Design the carrier for four ultraviolet tubes (302 nm) inside a gel light box. It should send their light upwards.

- Datum: middle of the underside; x rearward, y left, z up, in mm.
- Four M3 posts below, at x ±80, y ±96.
- Eight snap-in tube holders at x ±149, y ±27 and ±81. Each needs an opening 8 (x) by 14 (y); its barbs catch 1.26 below its seat. Tubes are 16 in diameter, centred 15 above the seat.
- Three reflectors on top, centred at y −54, 0 and 54, each with 3 mm rivets at (90, 20) and (−90, −20) from its centre.
- Ballast below, on M3 fixings at (50, −27) and (−50, 27).
- Room: 313.5 long, 247.6 wide, up to z 35.5.
- Fan air rises past the sides to slots in the box's left wall, z 8 to 20. No tube may shine straight through them.
- Carried mass about 0.37 kg; room air 5 to 40 °C.
- 300 a year.

Bare aluminium reflects 302 nm light that a white titanium-oxide paint would absorb, so the pan is 5052-H32 sheet left bright. Laser cutting and two bends suit 300 a year, and every opening is cut in the flat. The sheet is 1.21 mm thick, which leaves the holders' barbs 0.05 mm of play.

The shape is a channel 311 mm long, 212 mm wide and 30 mm high. The tubes' tops lie at 1.2 + 15 + 8 = 24.2 mm, so the side walls stand about 6 mm above them and block every straight line to the slots. The width keeps the bends clear of the post screws and leaves (247.6 − 212) / 2 = 17.8 mm each side for air.

The ends stay open. Only 2.5 mm of sheet remains beyond the holder openings, and the bend of an end wall would use 2.4 mm of it.

The ballast hangs from two pressed-in studs, so it can be wired to the holders before the pan goes into the box.

The model, in OpenSCAD:

```openscad
// Lamp pan. The brief's datum, the middle of the underside, lies at [BOX_X, 0, PAN_Z] = [200.5, 0, 70.21]; the axes run the same way.

$fn = 96;

T = 1.21;  // sheet of chassis; every bend has one thickness inside
CLEAR_M3 = 3.4;
BOX_X = 200.5;
BOX_Z = 34;
BOX_FLOOR = BOX_Z + T;
PAN_L = 311;
PAN_W = 212;
PAN_H = 30;
PAN_RISE = 35;
PAN_Z = BOX_FLOOR + PAN_RISE;
TUBE_L = 288;
TUBE_PITCH = 54;
HOLDER_T = 9;
HOLDER_CUT = [8, 14];
REFLECTOR_W = 50;
BALLAST = [150, 40, 20];
RIVET_HOLE = 3.1;
STUD_HOLE = 3;  // the hole that each stud is pressed into
eps = 0.1;

// Places on the pan, from its centre
PAN_SCREWS = [for (i = [-1, 1], j = [-1, 1]) [i * 160 / 2, j * 192 / 2]];
BALLAST_STUDS = [for (s = [-1, 1]) [s * (BALLAST.x / 2 - 25), -s * (BALLAST.y / 2 + 7)]];
HOLDERS = [for (s = [-1, 1], n = [0 : 3]) [s * (TUBE_L + HOLDER_T + 1) / 2, (n - 1.5) * TUBE_PITCH]];
RIVETS = [for (n = [-1, 0, 1], s = [-1, 1]) [s * 90, n * TUBE_PITCH + s * (REFLECTOR_W / 2 - 5)]];

// Section of a trough with its two lower corners rounded
module trough(half, level, rim, r) {
    hull() {
        for (s = [-1, 1])
            translate([s * (half - r), level + r])
                circle(r);
        translate([-half, rim - 1])
            square([2 * half, 1]);
    }
}

// Sheet bent to a U between outside faces
module channel(half, level, rim) {
    difference() {
        trough(half, level, rim, 2 * T);
        trough(half - T, level + T, rim + eps, T);
    }
}

module pierce(places, d) {
    for (p = places)
        translate([p.x, p.y, -eps])
            cylinder(d = d, h = T + 2 * eps);
}

module cut_out(places, size) {
    for (p = places)
        translate([p.x - size.x / 2, p.y - size.y / 2, -eps])
            cube([size.x, size.y, T + 2 * eps]);
}

translate([BOX_X, 0, PAN_Z])
    difference() {
        rotate([90, 0, 90])
            linear_extrude(height = PAN_L, center = true)
                channel(PAN_W / 2, 0, PAN_H);
        cut_out(HOLDERS, HOLDER_CUT);
        pierce(PAN_SCREWS, CLEAR_M3);
        pierce(RIVETS, RIVET_HOLE);
        pierce(BALLAST_STUDS, STUD_HOLE);
    }
```
